Caps queue in a chute. This slider takes one cap at a time and carries it 35 mm sideways, to where a vacuum head picks it up.

- Cap: 14 mm across, 23 mm high, standing on its rim. The head needs its upper half free.
- Datum: the slider's underside and the cap's axis at the chute.
- Chute: 15 mm wide, delivers caps 14.3 mm above the datum, square to the travel.
- Guide slot: milled in acetal, 24.3 mm wide, its floor 0.1 mm below the datum, its middle 5 mm further from the chute than the cap's axis.
- Drive: an air cylinder with its own guide rods and a 10 mm thick plate under the slider's far end. Two M4 threads lie 63 mm from the cap's axis, 7 mm either side of the slot's middle. Force up to 100 N.
- The next cap must wait while the slider is away.
- 40 a year, run without oil.

Running dry in a slot, it wants a slippery material, so I mill it from acetal. The slot is acetal too, and that pair squeaks and wears when pressed together dry. Here little presses: the slider weighs 0.06 kg, and the cylinder's guide rods carry it. At 24 mm wide it has 0.15 mm of play on each side.

The pocket is 14.5 mm wide and its floor lies 14 mm up, 0.3 mm below the chute's, so that no edge stops the cap. The body is 24 mm high, so the pocket is 10 mm deep and 13 mm of cap stands free for the head. The pocket opens toward the chute, with its mouth flared 1.5 mm to lead the cap in. The cap then lies flush with the slider's flank.

That flank does the second job. The body runs 68 mm from the pocket's axis toward the cylinder, so after the 35 mm stroke solid acetal stands across the chute and holds back the next cap. No separate gate is needed. Two 4.5 mm holes take M4 screws down into the cylinder's plate.

CAD program (FreeCAD, mm):

```python
"""Cap shuttle. z = 0 is its underside and x = 0 the cap's axis, with x toward the cylinder. y = 0 is the slot's middle, so the cap's axis lies at y = 5, toward the chute."""

import FreeCAD as App
import Part
from FreeCAD import Vector

CLEAR = {4: 4.5, 5: 5.5, 6: 6.6, 8: 9, 10: 11, 12: 13.5}
BOTTLE_H = 43
CAP_D = 14
CAP_H = 23
CLOSED_H = 58
CAP_RIDE = 5  # how much higher a cap sits before its two turns
TIP_PLUG_L = 8
TIP_PROUD = 4
CHAIN_Z = 870
SHUTTLE_W = 24
SHUTTLE_L = 68
SLIDER_Z = 896
TOOL_T = 10
TOOL_BOLT = 7
RIDE_ZS = (CHAIN_Z + BOTTLE_H + TIP_PROUD, CHAIN_Z + CLOSED_H - CAP_H + CAP_RIDE)  # heights in the machine at which a dropper tip's flange and a cap's rim reach their shuttles; the cap's is the second
POCKET_Y = 5
POCKET_DS = (7.5, CAP_D + 0.5)
POCKET_ZS = (RIDE_ZS[0] - TIP_PLUG_L - 1, RIDE_ZS[1])
SHUTTLE_TOPS = (RIDE_ZS[0], 920)
Z = Vector(0, 0, 1)


def holes(d, points, way, depth):
    """A hole at a thread's major diameter is tapped."""
    return [Part.makeCylinder(d / 2, depth, Vector(*p), way) for p in points]


def shuttle_pocket(side):
    """Open toward the chute, with a flared mouth. Side 1 is this shuttle; side 0 is one for dropper tips, with its pocket on the other flank. The shuttle's flank holds back the next piece."""
    r, flank, rear = POCKET_DS[side] / 2, SHUTTLE_W / 2, 2 * side - 1
    mouth = [(-r, POCKET_Y), (r, POCKET_Y), (r, flank - 1.5), (r + 12, flank + 10.5), (-r - 12, flank + 10.5), (-r, flank - 1.5)]
    points = [Vector(rear * x, rear * y, 0) for x, y in mouth]
    arc = Part.Arc(points[0], Vector(0, rear * (POCKET_Y - r), 0), points[1]).toShape()
    sides = Part.makePolygon(points[1:] + points[:1])
    return Part.Face(Part.Wire([arc] + sides.Edges))


side = 1

height = SHUTTLE_TOPS[side] - SLIDER_Z
block = Part.makeBox(SHUTTLE_L + 12, SHUTTLE_W, height, Vector(-12, -SHUTTLE_W / 2, 0))
block = block.makeFillet(2, [e for e in block.Edges if e.BoundBox.ZLength > height / 2])

pocket = shuttle_pocket(side).translated(Vector(0, 0, POCKET_ZS[side] - SLIDER_Z)).extrude(Z * height)
part = block.cut(pocket)
for hole in holes(CLEAR[4], [(SHUTTLE_L - TOOL_T / 2, s * TOOL_BOLT, 0) for s in (-1, 1)], Z, height):
    part = part.cut(hole)

result = part.removeSplitter()
Part.show(result)
```
